On the shaft of a small toy motor, this gear turns the first wheel of a reduction at 3 to 1, at 7,000 rpm and up to 0.8 mN m. The wheel has 30 teeth of module 0.5 and 20° pressure angle, shifted inward by 0.35 module; its axis is 10 mm from the motor's, and its 3 mm face lies 3.6 to 6.6 mm from the motor's front. There the knurled shaft is 2 mm thick and 9.5 mm long, behind a boss 1.6 mm high. Motor and gear are later pushed together through a 6.3 mm hole. Yearly need: 200,000.

Three to one against 30 teeth means 10 teeth. So few would be undercut at the root if cut as standard, so I shift them outward by 0.35 module. The wheel is shifted inward by the same amount, and the axes stay 10 mm apart. With the teeth cut 0.05 mm short, the tips then measure 6.25 mm across, just small enough for the 6.3 mm hole.

Acetal runs quietly with little grease. The tooth force is only 0.8 / 2.5 = 0.32 N, so a metal gear would add noise and cost for nothing. It is moulded complete, teeth and bore.

The bore is 1.96 mm for a press on the 2 mm shaft. Between bore and tooth root there is 1.07 mm of wall to carry the stretch. The gear is 5 mm long for a 3 mm wheel: the press gets a longer grip, and its depth on the shaft needn't be exact. Both ends of the bore are chamfered, so it can be fed either way round.

The part in FreeCAD (millimetres):

```python
"""Motor pinion."""

import math
import FreeCAD as App
import Part
from FreeCAD import Vector

PRESS = 0.04
MODULE, PRESSURE_ANGLE, SHIFT = 0.5, 20, 0.35
PINION_TEETH = 10
SHAFT_D = 2
PINION_L = 5


def polar(radius, angle):
    return Vector(radius * math.cos(math.radians(angle)), radius * math.sin(math.radians(angle)), 0)


def arc(radius, start, end):
    return Part.Arc(polar(radius, start), polar(radius, (start + end) / 2), polar(radius, end)).toShape()


def lead_in(d, z, way, depth=0.3):
    """The chamfer at the mouth of a hole of diameter d that runs from z along way."""
    return Part.makeCone(d / 2 + depth, d / 2 - 0.1, depth + 0.1, Vector(0, 0, z), Vector(0, 0, way))


def tip_radius(teeth):
    return MODULE * (teeth / 2 + SHIFT + 0.9)


def gear_plan(teeth):
    """Involute teeth, the first on +X. Pinions are shifted out."""
    pressure = math.radians(PRESSURE_ANGLE)
    base, root, tip = MODULE * teeth / 2 * math.cos(pressure), MODULE * (teeth / 2 + SHIFT - 1.25), tip_radius(teeth)
    thickness = math.pi / 2 + 2 * SHIFT * math.tan(pressure)
    involute = lambda angle: math.tan(angle) - angle
    half = lambda r: math.degrees(thickness / teeth + involute(pressure) - involute(math.acos(min(base / r, 1))))
    start = max(base, root)
    radii = [start + (tip - start) * (k / 4) ** 1.5 for k in range(5)]
    edges = []
    for k in range(teeth):
        middle = 360 * k / teeth
        for side in (1, -1):
            flank = Part.BSplineCurve()
            flank.interpolate([polar(r, middle + side * half(r)) for r in radii])
            edges.append(flank.toShape())
            if root < base:
                angle = middle + side * half(base)
                edges.append(Part.LineSegment(polar(root, angle), polar(base, angle)).toShape())
        edges.append(arc(tip, middle - half(tip), middle + half(tip)))
        edges.append(arc(root, middle + half(start), middle + 360 / teeth - half(start)))
    return Part.Face(Part.Wire(Part.sortEdges(edges)[0]))


pinion = gear_plan(PINION_TEETH).extrude(Vector(0, 0, PINION_L))
pinion = pinion.cut(Part.makeCylinder((SHAFT_D - PRESS) / 2, PINION_L))
for z, way in ((0, 1), (PINION_L, -1)):
    pinion = pinion.cut(lead_in(SHAFT_D - PRESS, z, way))

result = pinion
Part.show(result)
```
